Blast air leaves a vane pump at about 100 °C and 0.5 bar and must be cooled to 70 °C; two equal coolers share 22 m³/h of free air, so each has to shed about 110 W, and 800 are needed a year. Each goes round a fan housing up to 241 mm in diameter that blows air out through rows of 8 mm slots at 13.5 mm pitch, with soft clamps that hold tubes centred 129 mm from the shaft axis and the floor 150 mm below that axis. Its ends are brazed into an aluminium manifold, in two 12.1 mm sockets that run from 150 to 160 mm beside the axis, one 28.8 mm above it and the other 48.9 mm below and 38.1 mm further along.

The cooler needs surface in the fan's air and a bore that does not choke the blast. I wind one length of 12 x 1 mm aluminium tube on a bender. The T4 temper bends without cracking, and the alloy can be brazed to the manifold.

- **Turns:** 2.82 at 129 mm radius make 2.29 m of tube, or 3.14 x 0.012 x 2.29 = 0.086 m². The outlet temperature is still to be tested.
- **Pitch:** 13.5 mm, as the slots have. It leaves 1.5 mm between turns for air to pass.
- **Bore:** 10 mm. Half the flow, at 1.5 bar absolute and 85 °C, moves at about 32 m/s.
- **Wall:** 1 mm. At the valve's limit of 0.6 bar the stress is only 0.06 x 5 / 1 = 0.3 N/mm², so pressure does not decide it.
- **Ends:** each leaves the coil along its tangent, turns outward on a 30 mm radius and finishes straight, so that both slide into their sockets together.

The model, in CadQuery:

```python
"""Cooling coil."""

from math import cos, radians, sin, tan
import cadquery as cq

TUBE_D = 12
TUBE_WALL = 1
COIL_R = 129
COIL_PITCH = 13.5
COIL_TURNS = 3
COIL_ANGLES, TAIL_L, TAIL_R, TAIL_Y = (62, 126), 18, 30, 160  # where the tube leaves the coil for the manifold
COIL_SWEEP = 360 * COIL_TURNS - COIL_ANGLES[1] + COIL_ANGLES[0]
COIL_SPAN = COIL_PITCH * COIL_SWEEP / 360


def around(r, angle):
    return r * sin(radians(angle)), r * cos(radians(angle))


def coil_tail(end):
    """Off the coil along its tangent, then bent outward into a socket: the hot end is 0, the cool end 1."""
    angle = COIL_ANGLES[end]
    heading_angle = angle + 90 - 180 * end
    x, (y, z), heading = -end * COIL_SPAN, around(COIL_R, angle), around(1, heading_angle)
    knee = (y + heading[0] * TAIL_L, z + heading[1] * TAIL_L)
    reach = TAIL_R * tan(radians(abs(heading_angle - 90) / 2))
    out = (knee[0] + (heading[0] + 1) * reach, knee[1] + heading[1] * reach)
    path = (
        cq.Workplane("YZ", origin=(x, 0, 0))
        .moveTo(y, z)
        .lineTo(*knee)
        .tangentArcPoint(out, relative=False)
        .lineTo(TAIL_Y, out[1])
        .wire()
    )
    return cq.Plane(origin=(x, y, z), xDir=(1, 0, 0), normal=(0, *heading)), path


def tube(plane, path, frenet=False):
    return (
        cq.Workplane(plane)
        .circle(TUBE_D / 2)
        .circle(TUBE_D / 2 - TUBE_WALL)
        .sweep(path, isFrenet=frenet, transition="transformed")
    )


(hot_plane, hot), (cool_plane, cool) = coil_tail(0), coil_tail(1)
coil_plane = cq.Plane(origin=(0, 0, 0), xDir=(0, *around(1, COIL_ANGLES[0])), normal=(-1, 0, 0))
helix = cq.Wire.makeHelix(COIL_PITCH, COIL_SPAN, COIL_R, lefthand=True)
turns = cq.Workplane(obj=helix.moved(cq.Location(coil_plane)))

result = (
    tube(hot_plane, hot)
    .union(tube(hot_plane, turns, frenet=True))
    .union(tube(cool_plane, cool))
)
```
